- Closes the neck of a hollow plastic float so that no water gets in. A boat has three floats: three stoppers a year.
- Datum: the outer end face of the float's metal cap.
- Cap: 21.4 mm across at this face, 0.4 mm thick, with a 16.8 mm hole.
- Float neck behind it: bore 16.6 mm, straight for 4 mm.
- A brush handle lies along the cap's side, so nothing may stand out past the cap's edge.
- Load: air sealed in at 20 °C and warmed to 50 °C in the sun pushes outwards with 10 kPa, about 2.2 N on the bore.
- Often under water, by a few centimetres.

A glued plug needs no spring or thread, and the float never has to be opened again. PA12 is sintered, standing on the head, since three pieces pay for no tool.

The plug is 16.3 mm across, which leaves 0.15 mm for glue all round, and reaches 4.4 mm in, to the end of the straight bore. The glued area is π × 16.3 × 4 = 205 mm², so the 2.2 N from warm air loads it with only 0.01 MPa.

A head of 20 mm stops the plug at the right depth. It covers the cap's hole by 1.6 mm all round and stays inside the cap's edge. The plug is hollow with a 1 mm wall to save weight, and the 1.6 mm head closes it. A 0.3 mm chamfer leads it into the neck.

Sintered PA12 is slightly porous, so the bare stopper may let water seep through, above all when a warm float cools and draws inwards. Before it is glued in, its hollow is therefore brushed with thin epoxy, floor and wall, and so is the plug's rim with its chamfer, or water would creep through the wall lengthwise and out at its end. The coat hardens first; then the glue all round seals the plug's side.

CAD program (CadQuery, mm):

```python
"""Stopper."""

import cadquery as cq

LEAD_IN_CHAMFER = 0.3
CAP_SHEET = 0.4
NECK_GAP = 0.15  # glue all round the plug
NECK_BORE = 16.6
NECK_SEAT = 4
STOPPER_D, STOPPER_HEAD, STOPPER_WALL = 20, 1.6, 1

stopper = (
    cq.Workplane("XY")
    .circle(STOPPER_D / 2)
    .extrude(-STOPPER_HEAD)
    .faces("<Z")
    .edges()
    .fillet(STOPPER_HEAD / 2)
    .faces(">Z")
    .workplane()
    .circle(NECK_BORE / 2 - NECK_GAP)
    .circle(NECK_BORE / 2 - NECK_GAP - STOPPER_WALL)  # hollow and rim are sealed with thin epoxy before gluing
    .extrude(CAP_SHEET + NECK_SEAT)
    .faces(">Z")
    .edges(cq.selectors.RadiusNthSelector(-1))
    .chamfer(LEAD_IN_CHAMFER)
)

result = stopper
```
